A sheet partition parts the transformer room of a substation from its 11 kV switchgear room. It consists of two panels in 1.5 mm steel, each with flanges 40 mm deep toward the switchgear. Between them a gap of 120 mm remains, from top to bottom, and this part closes it.

It stands on a cross beam and ends under another, 2050 mm higher. Only the panels are screwed to the beams, with their nearest screws 200 mm from the middle of the gap, so the part must also stiffen their inner edges. It will be joined to them for good before the partition is lowered in by crane.

An 11 kV cable, 22 mm thick, passes through on the centreline, 80 mm above the lower beam, in a rubber grommet made for a 36 mm hole in 1.5 mm sheet. The air can be damp. 120 a year.

A U folded from 1.52 mm DC01 closes the gap and stiffens the wall in one piece. Its 120 mm back lies flush with the panels. Its 40 mm flanges lie flat against theirs, so spot welds through two equal sheets join them, and each seam becomes a double rib over nearly the full 2050 mm. A flat strip would close the gap but add little stiffness.

The ends are cut square, without flanges, because the panels carry the screws to the beams.

The cable hole is 36 mm, as the grommet asks, with its centre 80 mm from the lower end. It leaves 42 mm of sheet on each side, so the grommet's rim sits on flat metal, clear of the bends.

Laser cutting and two bends need no special tool, which suits 120 a year. Powder coating follows the welding.

The part in FreeCAD (millimetres):

```python
"""Long mullion."""

import FreeCAD as App
import Part
from FreeCAD import Vector

LIGHT_T = 1.52
FRAME_T = 3.04
PANEL_BEND_R = 3
SILL_Z, OPENING_H = 200, 2150
DOOR_Z = SILL_Z + OPENING_H / 2
BASE_H = 127
FLOOR_Z = BASE_H + FRAME_T
BEAM_H = 120
PANEL_Z = FLOOR_Z + BEAM_H
PANEL_D = 40
MULLION_W = 120
PANEL_H = 2 * (DOOR_Z - PANEL_Z)
MV_CABLE_Z = 330
GROMMET_HOLE_D = 36
Y = Vector(0, 1, 0)


def rounded_block(width, back, front, height, radius):
    """Upright block with its two back edges rounded."""
    block = Part.makeBox(width, front - back, height, Vector(-width / 2, back, 0))
    edges = [e for e in block.Edges
             if abs(e.CenterOfMass.y - back) < 1e-6 and abs(e.CenterOfMass.z - height / 2) < 1e-6]
    return block.makeFillet(radius, edges)


def trough(width, depth, t, inner, height):
    """Folded U with its back on the first axis."""
    outside = rounded_block(width, 0, depth, height, inner + t)
    inside = rounded_block(width - 2 * t, t, depth, height, inner)
    return outside.cut(inside)


height = PANEL_H
cable = True

part = trough(MULLION_W, PANEL_D, LIGHT_T, PANEL_BEND_R, height)
if cable:
    part = part.cut(Part.makeCylinder(GROMMET_HOLE_D / 2, LIGHT_T, Vector(0, 0, MV_CABLE_Z - PANEL_Z), Y))

result = part
Part.show(result)
```
